- Cools two power transistors in the sound generator of a benchtop cleaning bath.
- Datum: foot of the transistors' mounting plane, on a steel tray; x away from the transistors, y along the air stream, z up.
- The transistors are TO-247, on 1.5 mm ceramic insulators. Their M3 screws are at y 30 and −20, z 37.6, and reach 4.9 mm past the mounting plane.
- Heat: allow 20 W in all. Conduction is 12.5² × 0.065 Ω = 10 W, with as much again for switching.
- Keep the mounting plane under 100 °C in air at 45 °C, which a fan draws along y.
- The tray is 2 mm thick, with 4.5 mm holes at x 19, y ±42.
- Room: x 0 to 31.5, y −95 to 61, z 0 to 57. A circuit board's edge is 0.5 mm in front of the plane.
- Dry, indoors; 300 a year.

The air runs one way, so every fin can run that way too, and the part becomes a constant section: extruded, sawn to 110 mm, then drilled and tapped. I chose 6063-T6 because it extrudes well into thin fins and conducts heat well. A year's need is 33 m.

An 8 mm spine, 53 mm high, takes the transistors and spreads their heat. Five 2 mm fins stand 20 mm out from it with 7 mm gaps. With the spine and foot between them they give the air about 0.030 m². At an assumed 15 W/m²K the rise is 20/(15 × 0.030) = 44 K, or 89 °C in 45 °C air, to be tested.

The transistors' M3 holes come out between two fins, so the tap runs through freely. An 8 mm foot takes two M4 screws from under the tray.

The section is 28 mm wide. It leaves 3.5 mm at the side and 4 mm above. Nothing projects towards the circuit board.

The model, in build123d:

```python
"""Heat sink."""

from build123d import *

FOOT_H = 20
BASE_T = 2
BED = FOOT_H + BASE_T
BOARD_POST, BOARD_T = 20, 1.6
BOARD_Z = FOOT_H + BOARD_POST
GENERATOR_AT = (7, -50)
FET_ROWS = (205, 155)
FET_HOLE = 18
SINK_Y = 125
SINK_L, SINK_H, SINK_W, SINK_SPINE, FIN_T, FIN_PITCH, FIN_R, FINS = 110, 53, 28, 8, 2, 9, 0.8, 5
SINK_FEET = [(19, v) for v in (-42, 42)]
SINK_TAPS = [(GENERATOR_AT[1] + y - SINK_Y, BOARD_Z + BOARD_T + FET_HOLE - BED) for y in FET_ROWS]
UP = (Align.CENTER, Align.CENTER, Align.MIN)


def sink_section():
    """A spine for the transistors, a foot, and fins that lie along the air stream."""
    with BuildSketch() as section:
        Rectangle(SINK_SPINE, SINK_H, align=Align.MIN)
        Rectangle(SINK_W, SINK_SPINE, align=Align.MIN)
        with Locations(*[(0, SINK_H - FIN_T - k * FIN_PITCH) for k in range(FINS)]):
            Rectangle(SINK_W, FIN_T, align=Align.MIN)
        fillet(section.vertices(), FIN_R)
    return section.sketch


with BuildPart() as sink:
    extrude(Plane.XZ * sink_section(), SINK_L / 2, both=True)
    with Locations(*SINK_FEET):
        Cylinder(4 / 2, SINK_SPINE, align=UP, mode=Mode.SUBTRACT)  # M4
    with Locations(Plane.YZ), Locations(*SINK_TAPS):
        Cylinder(3 / 2, SINK_SPINE, align=UP, mode=Mode.SUBTRACT)  # M3

result = sink.part
```
